In the hollow foot of a robot arm, a cable trunk 30 mm thick and 2,150 mm long lies as a flat coil that winds and unwinds between 145 and 330 mm radius as the arm turns, and this part is the floor it lies on. It hangs from four lugs with M6 threads, 90° apart on an 810 mm circle about the foot's axis, whose faces are 16 mm above the hall floor; the foot leaves 845 mm of free diameter, and a self-adhesive glide sheet, 780 mm across and 3 mm thick, is stuck on top. Cable and glide sheet weigh about 5 kg, coolant may get in, and 400 are needed each year.

A flat disc does the job, so it is laser-cut from galvanised sheet, which resists coolant without painting. At 830 mm diameter it leaves about 7 mm to the foot's stud pads, more between them, and 10 mm from each screw's centre to the edge. The four 6.6 mm holes lie outside the glide sheet, so the tray comes off without peeling it.

The sheet is 1.5 mm thick and weighs 6.4 kg. Held at only four points, it is limp: under its own weight, the glide sheet and the cable it sags by some 10 mm in the middle (estimate, to be tested). The hall floor is 14.5 mm below and would carry it if it sagged further. I accept that, because the coil needs a smooth surface, not an exact height, and ribs would add bending work. But the sag makes a dish, and without a drain about a litre of coolant could stand in it under the cable (estimate). So the tray has a 10 mm hole in the middle, its lowest point, where no cable lies. With 10 mm of sag the hole is still 4.5 mm above the hall floor, so the coolant can run out. The glide sheet would cover it, so I ask that sheet's designer for a 10 mm hole in the middle too.

CAD program (CadQuery, mm):

```python
"""Coil tray, drawn upside down: z = 0 is its top face, against the lugs, and z points down to the hall floor."""

import cadquery as cq

CLEAR = {6: 6.6}  # ISO 273 medium

TRAY_R = 415
TRAY_T = 1.5
TRAY_DRAIN = 10  # where the tray sags lowest; the glide sheet needs the same hole

tray = (
    cq.Workplane("XY")
    .circle(TRAY_R)
    .extrude(TRAY_T)
    .faces(">Z")
    .workplane(origin=(0, 0, TRAY_T))
    .tag("face")
    .polarArray(TRAY_R - 10, 45, 360, 4)
    .hole(CLEAR[6])
    .workplaneFromTagged("face")
    .hole(TRAY_DRAIN)
)

result = tray
```
